- Ties a drone's battery tray to a landing strut, so that the strut cannot spread.
- Datum: the strut's axis, 5 mm below the tray's underside.
- The strut is an 18 mm thin-walled tube. It leans 19.5 degrees, foot outward, and passes 18 mm outside the tray's edge.
- The tray is 1.5 mm thick, with two M3 clearance holes 9 mm apart, 25.5 mm inboard of the datum. Screws come from above and reach 4.5 mm below the tray.
- A separate cap closes round the strut from outboard. Its two M2.5 screws are 28 mm apart, and 1 mm stays open between the halves.
- A hard landing pulls the strut outward with 67 N.
- It may hang 40 mm below the tray at most.
- 800 a year, outdoors.

Two directions meet in this piece: a level tray and a leaning strut. One block of aluminium 6061-T6 takes up the angle. Its top is milled flat, and its half-round seat is bored with the block tilted 19.5 degrees. It is anodised.

The seat is 18.1 mm across, so it lies close round the thin tube and helps to keep it round. The halves never meet, so the cap's screws squeeze the tube with their whole force: they are tightened to 0.3 N m and no more, so as not to crush it. The parting face stops 0.5 mm short of the strut's axis, which gives half of the open gap.

The block is 34 mm wide and 10 mm high at the seat, enough for the two M2.5 cap threads. Inboard it narrows to a tab 17 mm wide, which ends 31 mm from the strut's axis and so lies 13 mm under the tray. The tab is 5 mm thick, so the M3 screws get 4.5 mm of thread and do not stick out below. The cap's screws and the tab's screws each share the 67 N pull, a light load for both.

The part in build123d (millimetres):

```python
"""Tray clamp. The saddle: its tab lies level under the tray, its seat leans with the strut."""

from build123d import *

BORE_PLAY = 0.1  # a clamp's bore over its tube
CORNER_M = 3.2
LEG_D = 18
SPLAY = 19.5
CLAMP_H, CLAMP_W, CLAMP_EAR, CLAMP_GAP = 10, 34, 7.5, 1
CLAMP_TAB, CLAMP_TAB_T, CLAMP_STEP, CLAMP_SCREWS = (17, 31), 5, 14, (9, -25.5)
CAP_T = 3
CAP_SCREWS = 28
DOWN = (Align.CENTER, Align.CENTER, Align.MAX)
CLAMP_HOLES = [(s * CLAMP_SCREWS[0] / 2, CLAMP_SCREWS[1]) for s in (-1, 1)]
CAP_SEATS = [Pos(s * CAP_SCREWS / 2, CLAMP_GAP / 2 + CAP_T, 0) * Rot(-90, 0, 0) for s in (-1, 1)]


def outline(points):
    """A polygon; a third number rounds that corner."""
    with BuildSketch(mode=Mode.PRIVATE) as shape:
        with BuildLine():
            Polyline(*[p[:2] for p in points], close=True)
        make_face()
        for x, y, *radius in points:
            if radius and radius[0]:
                fillet(shape.vertices().sort_by_distance((x, y, 0))[0], radius[0])
    return Sketch([f if f.normal_at().Z > 0 else -f for f in shape.sketch.faces()])


def holes(d, points):
    with BuildSketch(mode=Mode.PRIVATE) as pattern:
        with Locations(*points):
            Circle(d / 2)
    return pattern.sketch


def sink(d, depth):
    """A round hole from each active place downward."""
    Cylinder(d / 2, depth, align=DOWN, mode=Mode.SUBTRACT)


def clamp_plan():
    half = [(CLAMP_W / 2, 2), (CLAMP_W / 2, -CLAMP_EAR, 1), (CLAMP_TAB[0] / 2, -CLAMP_EAR, CORNER_M), (CLAMP_TAB[0] / 2, -CLAMP_TAB[1], 3)]
    return outline(half + [(-x, y, *r) for x, y, *r in half[::-1]])


with BuildPart() as clamp:
    extrude(clamp_plan(), CLAMP_H / 2, both=True)
    with Locations((0, -CLAMP_STEP, CLAMP_H / 2 - CLAMP_TAB_T)):
        Box(CLAMP_W, CLAMP_TAB[1], CLAMP_H, align=(Align.CENTER, Align.MAX, Align.MAX), mode=Mode.SUBTRACT)
    with Locations(Rot(SPLAY, 0, 0)):
        Cylinder((LEG_D + BORE_PLAY) / 2, 3 * CLAMP_H, mode=Mode.SUBTRACT)
        with Locations((0, -CLAMP_GAP / 2)):
            Box(CLAMP_W, CLAMP_W, 3 * CLAMP_H, align=(Align.CENTER, Align.MIN, Align.CENTER), mode=Mode.SUBTRACT)
        with Locations(*CAP_SEATS):
            sink(2.5, 2 * CLAMP_EAR)
    extrude(holes(3, CLAMP_HOLES), CLAMP_H, both=True, mode=Mode.SUBTRACT)

result = clamp.part
```
